- Seats two springs and limits the swing of a sprung right ankle on a child's exoskeleton. 3 a year, indoors.
- Datum: ankle axis and leg plane, in mm; the foot plate's top is 36.5 below.
- Foot plate: M4 holes in the leg plane, 40 ahead and 32 behind.
- Metal clevis, which carries the leg and must be covered: a lug to 4.3 outboard, 26 long at its foot; a cheek from 15.5 to 23 inboard, 66 long at its foot, with a round head of radius 10. Lug and cheek are one piece up to 15 below the axis; above that a gap parts them, from 4.3 to 15.5 inboard.
- Pivot screw: head 16 across, on the cheek's inboard face.
- Shank's yoke: 60 long, 21 thick, flat underside 3 above the axis, with a cased boss of radius 11 round the axis. It swings 20° each way. Its case is 23.8 thick, and a thrust washer, 20 across and 1.5 thick, runs between the case and this piece on the inboard side.
- Springs: 11 across, 21 ahead and behind. They need 38 from their seats to recesses 1.5 deep in the yoke.
- Worst load at the front stop: 805 N on the toe, 150 ahead.

The clevis carries the leg, so this piece only locates, covers and stops. Its shape is all pockets and slopes, and three a year suit printing: solid PETG, standing on its base.

Two slopes fall away at 20° to the front and the rear, so the yoke's flat underside lands on one of them at each end of the swing. A 26.6 mm bore clears the boss by 2.3 mm.

The springs stand in 12 mm holes whose floors lie 33.5 mm below the axis. That gives the 38 mm asked for and leaves 3 mm of plastic under them. The inboard side is a hood over the clevis's cheek, with 0.2 mm of play, 1.8 mm walls and an opening for the screw's head. Two M4 screws clamp 7 mm of base to the foot plate.

The front slope is the weak spot. The toe load makes 120 N·m, or 5.7 kN at 21 mm, on about 200 mm² beside the spring hole. That is 29 MPa, which calls for a test.

CAD program (CadQuery, mm):

```python
"""Right ankle block. Z is up from the floor, 58.5 below the ankle's axis, and Y is to the rear.
It is drawn with X outboard and mirrored at the end, so the finished piece has X inboard."""

import math
import cadquery as cq

LEFT, RIGHT = 1, -1
SIDES = (LEFT, RIGHT)
ANKLE_HEIGHT = 58.5
ANKLE_SWING = 20


def sin(degrees):
    return math.sin(math.radians(degrees))


def cos(degrees):
    return math.cos(math.radians(degrees))


def polar(radius, degrees):
    return radius * cos(degrees), radius * sin(degrees)


CLAMP_UNDER = 3
CLAMP_FACE = 11.9
CLAMP_BOSS_R = 11
CASE_PLAY = 0.2
YOKE_FACE = 10.5
PIVOT_D = 10
BUSH_L = 6
CHEEK_X = (-25, -13.5)
LUG_FOOT = 13
LUG_SLOT = 2 * (YOKE_FACE - BUSH_L)
CLEVIS_X = (-23, -15.5)
CLEVIS_R = 10
CLEVIS_FOOT = 33
CLEVIS_GAP_DEPTH = 15
SPRING_AT = 21
SPRING_SEAT_Z = 25
SPRING_D = 11
SOLE_T, MIDSOLE_T, SENSOR_T, FOOT_PLATE_T = 6, 8, 4, 4
SENSOR_Z = SOLE_T + MIDSOLE_T
FOOT_PLATE_Z = SENSOR_Z + SENSOR_T
FOOT_TOP = FOOT_PLATE_Z + FOOT_PLATE_T
TAB_Y = (-47, 39)
TAB_ROWS = (-40, -22, -4, 14, 32)
ANKLE_BASE_TOP = 32
CLEAR = {2: 2.4, 3: 3.4, 4: 4.5, 5: 5.5, 6: 6.6, 8: 9}
DOWN = (0, 0, -1)


def cross_bore(x, d, depth):
    """A cylinder on the ankle's axis, from x outward along +X."""
    return cq.Workplane("YZ", origin=(x, 0, ANKLE_HEIGHT)).circle(d / 2).extrude(depth)


def upright_bores(points, z, d, depth):
    """Cylinders that stand on the height z."""
    return cq.Workplane("XY", origin=(0, 0, z)).pushPoints(points).circle(d / 2).extrude(depth)


def block(x, y, z):
    return cq.Workplane("XY", origin=(x[0], y[0], z[0])).box(x[1] - x[0], y[1] - y[0], z[1] - z[0], centered=False)


def rounded_plate(points, x):
    """A plate between two X positions from its corners (y, z, radius)."""
    plate = cq.Workplane("YZ", origin=(x[0], 0, 0)).polyline([p[:2] for p in points]).close().extrude(x[1] - x[0])
    for y, z, radius in points:
        if radius:
            corner = cq.selectors.NearestToPointSelector(((x[0] + x[1]) / 2, y, z))
            plate = plate.edges("|X").edges(corner).fillet(radius)
    return plate


def tangent_angle(point, radius):
    """Where a line from a point above the X axis touches a circle about the origin."""
    return math.degrees(math.atan2(point[1], point[0]) + math.acos(radius / math.hypot(*point)))


CLEVIS_H = ANKLE_HEIGHT - FOOT_TOP


def pedestal(plane, radius, foot, thickness):
    """A round head about the ankle's axis on a wide foot, with X downward."""
    toe = (CLEVIS_H - 3, foot)
    x, y = polar(radius, tangent_angle(toe, radius))
    return (
        cq.Workplane(plane)
        .moveTo(CLEVIS_H, foot)
        .lineTo(*toe)
        .lineTo(x, y)
        .threePointArc((-radius, 0), (x, -y))
        .lineTo(toe[0], -foot)
        .lineTo(CLEVIS_H, -foot)
        .close()
        .extrude(thickness)
    )


ANKLE_SCREWS = [(0, TAB_ROWS[0]), (0, TAB_ROWS[-1])]
ANKLE_SCREW_SEAT = ANKLE_BASE_TOP - 3


def slope(y):
    return y, ANKLE_HEIGHT + (CLAMP_UNDER - abs(y) * sin(ANKLE_SWING)) / cos(ANKLE_SWING), 0


front, rear = TAB_Y
base = rounded_plate(
    [(front, FOOT_TOP, 0), (rear, FOOT_TOP, 0), (rear, ANKLE_BASE_TOP, 2), (30, ANKLE_BASE_TOP, 0), slope(29), slope(0), slope(-29),
     (-35, 42, 3), (-36, ANKLE_BASE_TOP, 0), (front, ANKLE_BASE_TOP, 2)],
    (CHEEK_X[1], CLAMP_FACE),
)
cheek = rounded_plate(
    [(front + 8, FOOT_TOP, 0), (rear, FOOT_TOP, 0), (rear, ANKLE_BASE_TOP + 6, 8), (0, ANKLE_HEIGHT + 20, 16),
     (front + 8, ANKLE_BASE_TOP + 6, 8)],
    CHEEK_X,
)
clevis = cq.Plane(origin=(CLEVIS_X[0] - CASE_PLAY, 0, ANKLE_HEIGHT), xDir=DOWN, normal=(1, 0, 0))
opening = (-LUG_FOOT - CASE_PLAY, LUG_FOOT + CASE_PLAY)

piece = (
    base
    .cut(cross_bore(CHEEK_X[1], 2 * CLAMP_BOSS_R + 4.6, 30))
    .cut(block((CHEEK_X[1], LUG_SLOT / 2), opening, (FOOT_TOP, ANKLE_HEIGHT)))
    .union(cheek)
    .cut(pedestal(clevis, CLEVIS_R + CASE_PLAY, CLEVIS_FOOT + 2 * CASE_PLAY, CLEVIS_X[1] - CLEVIS_X[0] + 2 * CASE_PLAY))
    .cut(block((CLEVIS_X[1], CHEEK_X[1]), opening, (FOOT_TOP, ANKLE_HEIGHT - CLEVIS_GAP_DEPTH + CASE_PLAY)))
    .cut(cross_bore(CHEEK_X[0], 16.6, 3))
    .cut(cross_bore(CLEVIS_X[1], PIVOT_D + 1, 3))
    .cut(upright_bores([(0, way * SPRING_AT) for way in SIDES], SPRING_SEAT_Z, SPRING_D + 1, 40))
    .cut(upright_bores(ANKLE_SCREWS, FOOT_TOP, CLEAR[4], 10))
    .cut(upright_bores(ANKLE_SCREWS, ANKLE_SCREW_SEAT, 8, 40))
)

result = piece.mirror("YZ")
```
